- Stores energy as the wearer of an exoskeleton squats and returns it on rising: at least 13 N m after 90° of winding.
- Datum: hip axis, angles as seen from the motor side. Relaxed with the thigh hanging.
- Fixed post: 25 mm across, with a radial slot 4.15 mm wide at 118°, flat-sided from 1.3 mm off the axis outward and 15.1 mm deep. The slot's mouth is rounded to 1.5 mm. An encoder's stem, 5 mm across, sits on the axis in the first 7 mm of that depth.
- Moving arm: centred on 265° at rest; two 4 mm hardened dowels, 8 mm apart, at radius 45.5 mm. It moves 90° clockwise to wind, and 30° the other way.
- Room: 15.7 mm along the axis between housing and arm; the housing's wall is at radius 43 mm, open round the arm out to 52 mm.
- No rattle when the load reverses. Worn near the body, in humid air.
- 20 a year, no tooling.

The width follows from the room: 15 mm leaves 0.7 mm to the housing. A strip 3.1 mm thick and about 790 mm long fits in 4.6 turns and gives 200,000 × 15 × 3.1³ / (12 × 790) = 9.4 N m/rad, or 14.8 N m at 90°.

Mean bending stress is 14,800 / 24 = 620 MPa, with higher peaks at the tab's root, so soft stainless would take a set. I use 420, hardened to 48 HRC. It is milled from plate before hardening, half way from each face: a cutter for the 2.7 mm gaps then reaches only 7.5 mm.

Milling also lets both ends be part of the strip. The inner tab is ground to 4.18 mm and pressed into the slot by 0.03 mm, which stops rattle. The outer end widens to an 18 mm anchor. Its two dowels hold the end's angle as well as its place, at 15 / 0.008 = 1.9 kN each.

The part in CadQuery (millimetres):

```python
"""Spiral spring."""

import math
import cadquery as cq

LINK_ANGLE = 265
SPIRAL_W, STRIP_T, STRIP_GAP, SPIRAL_START_R = 15, 3.1, 2.7, 14.5
SPIRAL_SWEEP = 4 * 360 + 230  # 4.6 turns, clockwise and outward from the tang
SLOT_ANGLE, TANG_TIP, TANG_CORNER, TANG_KNEE, TANG_ROOT = 118, 2.8, 0.5, 2.5, 2
TANG_PRESS = 0.03  # ground and pressed into the post's slot, it bears on its whole flanks: 125 MPa in full flexion
ANCHOR_W, ANCHOR_R, ANCHOR_TIP, ANCHOR_CORNER, ANCHOR_PITCH = 18, 45.5, 50.5, 4, 8
PIN_D = 4
ANCHOR_PRESS = 0.01
SLOT_W = 4.15  # a little wider than the cutter that reaches its floor
TANG_T = SLOT_W + TANG_PRESS
LINK_TURN = LINK_ANGLE - 270
PITCH = STRIP_T + STRIP_GAP


def polar(radius, angle):
    return (radius * math.cos(math.radians(angle)), radius * math.sin(math.radians(angle)))


ANCHOR_HOLES = [(side * ANCHOR_PITCH / 2, -ANCHOR_R) for side in (-1, 1)]


def coil_edge(offset):
    """One edge of the spiral's strip, in tangent quarter circles that grow by a quarter of the pitch."""
    step, lead = PITCH / 4, 15
    arcs = []
    for k in range(SPIRAL_SWEEP // 90 + 1):
        start, before = SLOT_ANGLE - 90 * k, lead if k == 0 else 0
        cx, cy = polar(step / math.sqrt(2), start - 135)
        radius = SPIRAL_START_R + offset + (k + 0.5) * step
        first, last = start + before, start - min(90, SPIRAL_SWEEP - 90 * k)
        points = [polar(radius, angle) for angle in (first, (first + last) / 2, last)]
        arcs.append([(cx + x, cy + y) for x, y in points])
    return arcs


def near(body, frame, *corners):
    """The upright edges of the body nearest to the corners, given in the frame's coordinates."""
    edges = []
    for x, y in corners:
        point = frame.plane.toWorldCoords((x, y, -SPIRAL_W / 2)).toTuple()
        edges.append(body.edges("|Z").edges(cq.NearestToPointSelector(point)).val())
    return body.newObject(edges)


def spiral_strip():
    inner, outer = coil_edge(-STRIP_T / 2), coil_edge(STRIP_T / 2)
    outline = cq.Workplane("XY").moveTo(*inner[0][0])
    for _, middle, end in inner:
        outline = outline.threePointArc(middle, end)
    outline = outline.lineTo(*outer[-1][2])
    for start, middle, _ in reversed(outer):
        outline = outline.threePointArc(middle, start)
    return outline.close().extrude(-SPIRAL_W)


slot = cq.Workplane("XY").transformed(rotate=(0, 0, SLOT_ANGLE))
link = cq.Workplane("XY").transformed(rotate=(0, 0, LINK_TURN))

spring = spiral_strip()
spring = spring.cut(
    slot.moveTo(SPIRAL_START_R, TANG_T / 2 + PITCH / 4).rect(PITCH, PITCH / 2).extrude(-SPIRAL_W)
)
spring = near(spring, slot, (SPIRAL_START_R + STRIP_T / 2, TANG_T / 2)).fillet(TANG_KNEE)

tang_length = SPIRAL_START_R - STRIP_T / 2 + 0.2 - TANG_TIP
spring = spring.union(
    slot.moveTo(TANG_TIP + tang_length / 2, 0).rect(tang_length, TANG_T).extrude(-SPIRAL_W)
)
spring = near(spring, slot, (SPIRAL_START_R - STRIP_T / 2, -TANG_T / 2)).fillet(TANG_ROOT)
spring = near(spring, slot, (TANG_TIP, -TANG_T / 2), (TANG_TIP, TANG_T / 2)).fillet(TANG_CORNER)

# anchor for the link's dowels
middle = SPIRAL_START_R + PITCH * (SPIRAL_SWEEP - 45) / 360
spring = spring.union(
    link.moveTo(0, -(ANCHOR_TIP + middle) / 2).rect(ANCHOR_W, ANCHOR_TIP - middle).extrude(-SPIRAL_W)
)
spring = spring.cut(
    link.moveTo(-(ANCHOR_W + PITCH) / 2, -middle).rect(PITCH, PITCH).extrude(-SPIRAL_W)
)
spring = near(
    spring,
    link,
    (-ANCHOR_W / 2, -ANCHOR_TIP),
    (ANCHOR_W / 2, -ANCHOR_TIP),
    (ANCHOR_W / 2, -middle - 1),
).fillet(ANCHOR_CORNER)
spring = spring.cut(
    link.pushPoints(ANCHOR_HOLES).circle((PIN_D - ANCHOR_PRESS) / 2).extrude(-SPIRAL_W)
)

result = spring
```
